- A 10 kg battery, 260 wide, 215 long and 98 high, slides in from the rear of a robot. This part is its floor and its front stop.
- Datum: middle of the deck's top face, y to the rear. The battery's rear face stands at y = 129.5.
- Two foam pads, 3.5 mm thick when squeezed and 18 mm high, sit between the battery's front face and this part.
- M5 threads in the deck at (±147, 0) also hold a 30 mm wide strap over the battery, whose feet rest on this part.
- Posts of 16 mm stand at (±146, ±75), and 16 mm square blocks at (±143, 121.5).
- A cable opening begins at y = −99. Two round ones of 50 mm are centred at (±108, −112). Up the middle of each runs a 5 mm cable, which sways up to 12 mm to the rear as the robot's sprung wheels sink.
- A hard stop throws the battery forward with 50 N.
- Keep it dull: a laser scanner works nearby. Damp air; one a year.

The battery needs a smooth floor to slide on, and something to stop against. One sheet with one bend gives both. It is 2 mm aluminium, laser-cut, with its front edge turned up as a lip 25 mm high.

Battery and squeezed pads put the lip's inner face at y = −89. Its outer face, at −91, stays 8 mm clear of the first cable opening. It overhangs the two round ones by 4 mm, but stays 21 mm from their middles. Less 12 mm of sway and half a cable's thickness, that leaves the cables 6 mm clear. A stop of 50 N at about 15 mm up bends the lip to only 4 MPa, so thin sheet is enough.

The floor is 268 mm wide, 4 mm more than the battery on each side, and passes the square blocks with 1 mm to spare. Only two ears, 30 mm wide like the strap, reach out to the screws at ±147 mm. Strap and tray so share one pair of screws. Black anodising keeps the sheet dull and free of corrosion.

CAD program (CadQuery, mm):

```python
"""Battery tray. A slide for the battery, with a lip at the front; about the middle of the deck."""

import cadquery as cq

CLEAR = {3: 3.4, 4: 4.5, 5: 5.5, 6: 6.6, 8: 9, 10: 11}  # clearance holes by thread
THIN = 2
DECK_R = 242
BATTERY = (260, 215, 98)
BATTERY_Y = 22
STRAP_W = 30
TRAY_LIP = 25
PAD_SQUEEZED = 3.5
STRAP_X, BATTERY_BACK, LIP_Y = BATTERY[0] / 2 + 17, BATTERY_Y + BATTERY[1] / 2, BATTERY_Y - BATTERY[1] / 2 - PAD_SQUEEZED


def pair(x, y=0):
    return [(x, y), (-x, y)]


def ell(foot, height, plane):
    """The section of a strip bent to an L, its heel at the plane's origin."""
    return (
        cq.Workplane(plane)
        .moveTo(2 * THIN, 0)
        .lineTo(foot, 0)
        .lineTo(foot, THIN)
        .lineTo(2 * THIN, THIN)
        .tangentArcPoint((THIN, 2 * THIN), relative=False)
        .lineTo(THIN, height)
        .lineTo(0, height)
        .lineTo(0, 2 * THIN)
        .tangentArcPoint((2 * THIN, 0), relative=False)
        .close()
    )


STRAP_HOLES = pair(STRAP_X, 0)

length = BATTERY_BACK - LIP_Y + THIN
part = ell(length, TRAY_LIP, cq.Plane((0, BATTERY_BACK - length, 0), (0, 1, 0), (1, 0, 0))).extrude(STRAP_X + 9, both=True)

# clear of the posts and square blocks on the deck
x0, x1 = BATTERY[0] / 2 + 4, DECK_R
y0, y1 = STRAP_W / 2, 2 * BATTERY[1]
corners = cq.Workplane("XY").rarray(x0 + x1, y0 + y1, 2, 2).rect(x1 - x0, y1 - y0).extrude(TRAY_LIP)
holes = cq.Workplane("XY").pushPoints(STRAP_HOLES).circle(CLEAR[5] / 2).extrude(THIN)

result = part.cut(corners).cut(holes)
```
